Design the sheet for a two-phase stepper's stator: 104 sheets make a stack 52 mm long, so we need 2,080,000 a year. Positions are from the shaft's axis.

Inside runs a rotor of 37.84 mm with 50 teeth at 7.2°, and we want 0.08 mm of air round it after honing. There are eight coils, on poles at 0°, 45° and so on. Each has 27 turns of 0.71 wire on 0.19 film, wound by a needle 1.5 wide. The field reaches 833 Hz.

The end castings are 57 square, with corners hollowed at R5 about points on a 47.14 square. Four M3 screws pass at (25.3, −15.2) and its quarter turns. The rear casting has open M3 holes at (25.3, 15.2) and its quarter turns. The stack carries 3.2 N m at peak, at about 100 °C, and its sheets must stay in line while it is wound.

At 833 Hz solid iron would heat up, so the sheet is 0.5 mm electrical steel, and two million a year belong in a progressive die.

The bore is 38 once honed, which gives the 0.08 gap. The die pierces it at 37.84, which leaves 0.08 a side to hone. Pierced at 38, it would leave the hone at 38.16, and the gap would be 0.16. Each pole carries six teeth, parted by round gaps of 1.4 that simple punches can pierce. They stand at 7°, not 7.2°, so that the teeth of one pole don't all pull into line at once.

The poles are 6 wide. The yoke carries half a pole's flux each way, so it needs about 3 mm; it has 3.4 at the flats. Slot mouths of 2 let the 1.5 needle through. The corner flutes are R5.5, just inside the castings' outline.

Four half-sheared pegs, 2 across and 0.25 high, lock each sheet to the next. They sit at (25.3, 15.2) and its quarter turns, where even a peg left on the last sheet would find an open hole in the rear casting. Pegs on every sheet would also lock each stack to its neighbour in the die. So the die has four more punches, which come in for the rearmost sheet of each stack, one in 104, and pierce it with 2 mm holes right through in place of its pegs. The pegs of the sheet before it grip in those holes. The program draws this sheet as `end_sheet`, and the other 103 as its result.

CAD program (CadQuery, mm):

```python
"""Stator lamination."""

from math import cos, radians, sin, tan
import cadquery as cq

FRAME = 57
MOUNT_PITCH = 47.14
STACK_FLUTE_R, EDGE_R = 5.5, 1.2  # the corner flutes are concentric with the mounting holes
LUG_X, LUG_Y = 25.3, 15.2
COVER_SCREWS = [(LUG_X, LUG_Y), (-LUG_Y, LUG_X), (-LUG_X, -LUG_Y), (LUG_Y, -LUG_X)]
TIE_SCREWS = [(x, -y) for x, y in COVER_SCREWS]
M3_CLEAR = 3.4
SHEET = 0.5
INTERLOCK_D, INTERLOCK_H, INTERLOCK_GRIP = 2, 0.25, 0.02  # half-sheared pegs, which the die presses into the next sheet
POLES = 8
POLE_TEETH = 6
POLE_PITCH = 360 / POLES
POLE_TOOTH_PITCH = 7  # closer than the rotor's, so that the teeth of one pole don't cog together
BORE_D, STACK_STOCK = 38, 0.08  # the bore once honed, and what the die leaves on each side for that
TOOTH_GAP_D, TOOTH_GAP_SINK = 1.4, 0.1
POLE_W, SHOE_AT, YOKE_AT, SLOT_MOUTH, SLOT_R = 6, 21, 25.1, 2, 0.6


def polar(r, angle):
    return r * cos(radians(angle)), r * sin(radians(angle))


def rotated(point, angle):
    c, s = polar(1, angle)
    return point[0] * c - point[1] * s, point[0] * s + point[1] * c


def lean(height, angle):
    return height * tan(radians(angle))


STATOR_INTERLOCKS = COVER_SCREWS  # the rear bell's tapped holes are open here, with room for a peg
STATOR_GAPS = [polar(BORE_D / 2 + TOOTH_GAP_SINK, k * POLE_PITCH + (g - (POLE_TEETH - 2) / 2) * POLE_TOOTH_PITCH)
               for k in range(POLES) for g in range(POLE_TEETH - 1)]


def fluted_sheet(flute_r):
    spread = MOUNT_PITCH - 2 * flute_r + FRAME
    flutes = (
        cq.Workplane("XY")
        .rarray(spread, spread, 2, 2)
        .rect(FRAME, FRAME)
        .extrude(SHEET)
        .edges("|Z")
        .fillet(flute_r)
    )
    return (
        cq.Workplane("XY")
        .rect(FRAME, FRAME)
        .extrude(SHEET)
        .cut(flutes)
        .edges("|Z")
        .edges(">X or <X or >Y or <Y")
        .fillet(EDGE_R)
    )


def slot_corners():
    """The winding slot on the x axis, with its mouth running into the bore."""
    half_pitch, side = POLE_PITCH / 2, POLE_W / 2
    tip = SHOE_AT / cos(radians(half_pitch)) - lean(SLOT_MOUTH / 2, half_pitch)
    half = [
        (BORE_D / 2 - 1.5, -SLOT_MOUTH / 2),
        (tip, -SLOT_MOUTH / 2),
        rotated((SHOE_AT, side), -half_pitch),
        rotated((YOKE_AT, side), -half_pitch),
    ]
    return half + [(YOKE_AT / cos(radians(half_pitch)), 0)] + [(x, -y) for x, y in reversed(half)]


# all the slot's corners are rounded but those of its mouth
slot = (
    cq.Workplane("XY")
    .polyline(slot_corners())
    .close()
    .extrude(SHEET)
    .edges("|Z")
    .filter(lambda e: abs(abs(e.Center().y) - SLOT_MOUTH / 2) > 0.01)
    .fillet(SLOT_R)
)

sheet = fluted_sheet(STACK_FLUTE_R).cut(
    cq.Workplane("XY").circle(BORE_D / 2 - STACK_STOCK).extrude(SHEET)
)
for k in range(POLES):
    sheet = sheet.cut(slot.rotate((0, 0, 0), (0, 0, 1), (k + 0.5) * POLE_PITCH))
sheet = sheet.cut(cq.Workplane("XY").pushPoints(STATOR_GAPS).circle(TOOTH_GAP_D / 2).extrude(SHEET))
sheet = sheet.cut(cq.Workplane("XY").pushPoints(TIE_SCREWS).circle(M3_CLEAR / 2).extrude(SHEET))

# a pit below and a peg above at each interlock
pits = cq.Workplane("XY").pushPoints(STATOR_INTERLOCKS).circle(INTERLOCK_D / 2).extrude(INTERLOCK_H)
pegs = (
    cq.Workplane("XY", origin=(0, 0, SHEET))
    .pushPoints(STATOR_INTERLOCKS)
    .circle((INTERLOCK_D + INTERLOCK_GRIP) / 2)
    .extrude(INTERLOCK_H)
)

result = sheet.cut(pits).union(pegs)
```
